A handheld plastic welding extruder has two barrel heaters. The leads of each run through a finned aluminium cooling body, and this part protects them there. Distances count from the body's rear face.

- Way: a Ø8.1 hole through 3 mm fins with 3.5 mm gaps as far as 55 mm, then solid metal to 64, then open space to 88.
- Behind: at 0, a casting overlaps the hole's rim by about 0.5 mm on one side.
- Ahead: the heater's potted sleeve, Ø8, begins at 76.
- Contents: two 230 V leads for 400 W and a screened cable of Ø2.8. One of the two ways also holds an earth wire, which must leave sideways beyond 64, toward a hole 9 mm aside.
- Heat: the body is bolted, through insulation, to a barrel at 230 °C.
- One design for both ways; 2,000 a year.

Mains leads pass a row of fin edges here, so they need a smooth, insulating lining that also bridges the gaps. PTFE does both and stands the heat near the barrel. It comes as tube, so sawing is all the work.

The outside is 8 mm, to slide into the 8.1 mm hole. A wall of 0.5 mm leaves a 7 mm bore for the leads and rests against the casting's 0.5 mm overlap. At the other end the longest side reaches 75.4 mm, 0.6 short of the potted sleeve. The tube is therefore trapped and needs no fastening.

The front end is cut 50° off square, crossing the tube's axis at 70.6 mm. Its short side ends at 65.8 mm, 1.8 past the hole's metal rim at 64, while the long side runs on. That leaves a side opening for the earth wire beyond 64 mm. A cut 60° off square with the same long side would end the short side at 61.6 mm, still inside the solid metal. The rim would then be bare on that side, 2.4 mm past the lining, where the earth wire bends out and the mains leads can rub. Turned to suit, the same tube serves either way.

CAD program (FreeCAD, mm):

```python
"""Lead tube. Lines a way of the leads through the fins, from the casting behind them to a heater's potted sleeve; the earth wire leaves by its slanted end."""

from math import radians, tan
import FreeCAD as App
import Part
from FreeCAD import Vector

COOLER_X = 400
LEAD_WAY_D = 8
LEAD_TUBE_WALL = 0.5
LEAD_TUBE_LENGTH = 70.6
LEAD_TUBE_MITRE = 50
COOLER_END_X = 501


def ring(outside, inside, length):
    return Part.makeCylinder(outside / 2, length).cut(Part.makeCylinder(inside / 2, length))


COOLER_END = COOLER_END_X - COOLER_X

part = ring(LEAD_WAY_D, LEAD_WAY_D - 2 * LEAD_TUBE_WALL, COOLER_END)

reach = LEAD_WAY_D
rise = reach * tan(radians(LEAD_TUBE_MITRE))
top = COOLER_END + 1
waste = Part.Face(Part.makePolygon([
    Vector(-reach, -reach, LEAD_TUBE_LENGTH - rise),
    Vector(reach, -reach, LEAD_TUBE_LENGTH + rise),
    Vector(reach, -reach, top),
    Vector(-reach, -reach, top),
    Vector(-reach, -reach, LEAD_TUBE_LENGTH - rise),
])).extrude(Vector(0, 2 * reach, 0))

result = part.cut(waste)
Part.show(result)
```
